On top of a toy robot's head, this cover ties four upright panels together, all 3 mm thick. From the middle of the head's width and a zero line 30 mm behind the face's outer surface, the tongues that rise into it are: front and back, 9.6 mm long, at x = 16 either side, y = -28.5 and 39; sides, 11.6 mm long, at x = 31.5 either side, y = -16.5 and 27. Each side also has a slot for a 2.3 x 7 mm screw at y = 5.25, with 4.7 mm of depth. When the owner turns the bank over to empty it, up to 8 N of coins can land on the inside. Children handle it. Production is 20,000 a year.

Eight tongues and two screws fix the pattern of holes; the outline is free. I cut it from 3 mm plywood by laser, so the tongues end flush with the top and the 7 mm screws keep 4 mm to bite in the sides.

The mortises are 0.1 mm shorter than the tongues, which spring in and grip. If they gave no help, the 8 N of coins would put 4 N on each screw.

A lid flush with the panels would leave the mortises open at the edge. This one measures 73 x 77 mm and reaches beyond the outer faces of all four panels. That leaves 3.45 mm of wood outside the side mortises, 3.95 mm at the front and 2.45 mm at the rear, the narrowest web. The corners are rounded to 2 mm for children's hands.

CAD program (FreeCAD, mm):

```python
"""Lid."""

import FreeCAD as App
import Part
from FreeCAD import Vector


def pair(x, y):
    """A point and its mirror image."""
    return [(-x, y), (x, y)]


PLY = 3
SLOT_PLAY = 0.1  # across a mortise
TENON = 9.5
SCREW_HOLE = 2.5
INSIDE = 30  # half the width between the walls
WALL_X = INSIDE + PLY / 2
FRONT, BACK = -30, 40.5  # outer faces of the front and back panels
FRONT_Y, BACK_Y = FRONT + PLY / 2, BACK - PLY / 2
DECK_WIDTH, DECK_FRONT, DECK_REAR, DECK_R = 73, -34, 43, 2  # the lid's outline
LID_TENON_X, LID_TENON_Y, LID_TENON = 16, (-16.5, 27), 11.5
LID_SCREW_Y = sum(LID_TENON_Y) / 2


def mortises(places, length=TENON, upright=True):
    width = PLY + SLOT_PLAY
    dx, dy = (width, length) if upright else (length, width)
    return [Part.makeBox(dx, dy, PLY, Vector(x - dx / 2, y - dy / 2, 0)) for x, y in places]


def holes(places, d):
    return [Part.makeCylinder(d / 2, PLY, Vector(x, y, 0)) for x, y in places]


def deck():
    """The outline of the lid."""
    plate = Part.makeBox(DECK_WIDTH, DECK_REAR - DECK_FRONT, PLY, Vector(-DECK_WIDTH / 2, DECK_FRONT, 0))
    corners = [e for e in plate.Edges if e.BoundBox.ZLength > PLY / 2]
    return plate.makeFillet(DECK_R, corners)


cutters = mortises([*pair(LID_TENON_X, FRONT_Y), *pair(LID_TENON_X, BACK_Y)], upright=False)
cutters += mortises([place for y in LID_TENON_Y for place in pair(WALL_X, y)], LID_TENON)
cutters += holes(pair(WALL_X, LID_SCREW_Y), SCREW_HOLE)

result = deck().cut(cutters)
Part.show(result)
```
